- Lets the light of two LEDs out through the underside of a toy quadcopter's arm; 200,000 a year.
- Datum, mm: the arm's flat outer face, z 0, positive into the arm; x along the arm from the slot's middle.
- Slot in the arm: 16.2 x 4.4, corner radius 1.3, through a floor 1.0 thick.
- LED board inside: 22.6 x 4.2 x 0.8, LEDs facing out, underside at z 2.4, with 1.3 mm holes at x ±9.5. This part must locate it.
- Fingers of the upper shell press on the board's back at z 3.2, x ±9.5.
- Must lie flush outside and not fall out. Grass brushes it on landing.

Clear polycarbonate passes the light and doesn't crack when the craft lands on something hard. It comes from a polished mould.

The window is 16.0 x 4.2 mm, 0.1 mm clear of the slot all round, and ends flush with the arm. Behind the floor, a tab at each end makes it 21.6 mm long, so it can't drop out of the 16.2 mm slot. The tabs are 1.4 mm thick and fill the space from floor to board.

A 1.2 mm peg on each tab enters the board's hole and stops 0.05 mm below its back. The shell's fingers therefore press on the board, and the board presses the lens onto the floor. No screw or glue is needed.

The middle is hollowed 1.4 mm deep from inside, which gives the LEDs room and leaves a 1 mm window.

The model, in build123d:

```python
"""Light lens. The arm's outer face, z 0 in the brief, is at z 32.8 (ARM_KEEL) here; z still runs into the arm."""

import math
from functools import cache
from build123d import *

WALL = 1.0
DRAFT = 1.0
ARM_KEEL = 32.8
LENS_LENGTH, LENS_WIDTH, LENS_TOP, LIGHT_PEGS = 16, 4.2, 35.2, 9.5
LIGHT_THICK = 0.8
LIGHT_HOLE = 1.3


def tan(degrees):
    return math.tan(math.radians(degrees))


def inset(points, depths):
    """An anticlockwise polygon with each side moved inward by its own depth."""
    sides = []
    for a, b, depth in zip(points, points[1:] + points[:1], depths):
        n = Vector(a[1] - b[1], b[0] - a[0]).normalized()
        sides.append((n.X, n.Y, n.X * a[0] + n.Y * a[1] + depth))
    return [((c * e - f * b) / (a * e - d * b), (a * f - d * c) / (a * e - d * b)) for (a, b, c), (d, e, f) in zip(sides[-1:] + sides, sides)]


def outline(corners, radii=None, depth=0.0):
    """A closed wire through the corners, each rounded by its radius less the depth."""
    corners, spans = [Vector(c) for c in corners], []
    for a, b, c, r in zip(corners[-1:] + corners, corners, corners[1:] + corners[:1], radii or [0] * len(corners)):
        u, v = (a - b).normalized(), (c - b).normalized()
        half, r = math.radians(u.get_angle(v)) / 2, r and max(r - depth, 0.3)
        spans.append((b + u * (r / math.tan(half)), b + (u + v).normalized() * (r / math.sin(half) - r), b + v * (r / math.tan(half))) if r else (b,))
    edges = []
    for span, after in zip(spans, spans[1:] + spans[:1]):
        edges += [Edge.make_three_point_arc(*span)] if len(span) > 1 else []
        edges.append(Edge.make_line(span[-1], after[0]))
    return Wire(edges)


def post(at, d, z0, z1, draft=DRAFT):
    """A round post or pin, d across at z0 and tapering toward z1."""
    plane, length = Plane((*tuple(at)[:2], z0), z_dir=(0, 0, z1 - z0)), abs(z1 - z0)
    return Solid.make_cone(d / 2, d / 2 - length * tan(draft), length, plane) if draft else Solid.make_cylinder(d / 2, length, plane)


def pad(points, z0, z1, draft=DRAFT, radius=0.0):
    """An anticlockwise outline at z0, tapering toward z1."""
    lean = abs(z1 - z0) * tan(draft)
    return Solid.make_loft([outline([(*p, z) for p in inset(points, [d] * len(points))], [radius] * len(points), d) for z, d in ((z0, 0), (z1, lean))], True)


def rib(x, y, z0, z1, draft=DRAFT, radius=0.0):
    (x0, x1), (y0, y1) = sorted(x), sorted(y)
    return pad([(x0, y0), (x1, y0), (x1, y1), (x0, y1)], z0, z1, draft, radius)


@cache
def make_light_lens():
    # Flush in the arm's keel, with a tab at each end on the floor
    half, wide, floor = LENS_LENGTH / 2, LENS_WIDTH / 2, ARM_KEEL + WALL
    with BuildPart() as lens:
        add(rib((-half, half), (-wide, wide), LENS_TOP, ARM_KEEL, DRAFT, 1.2))
        add(rib((-LIGHT_PEGS - 1.3, LIGHT_PEGS + 1.3), (-1.6, 1.6), LENS_TOP, floor, DRAFT, 1))
        add([post((x * LIGHT_PEGS, 0), LIGHT_HOLE - 0.1, LENS_TOP, LENS_TOP + LIGHT_THICK - 0.05, 0) for x in (1, -1)])
        add(rib((-half + WALL, half - WALL), (-wide + WALL, wide - WALL), LENS_TOP, floor, DRAFT, 0.3), mode=Mode.SUBTRACT)
    return lens.part


result = make_light_lens()
```
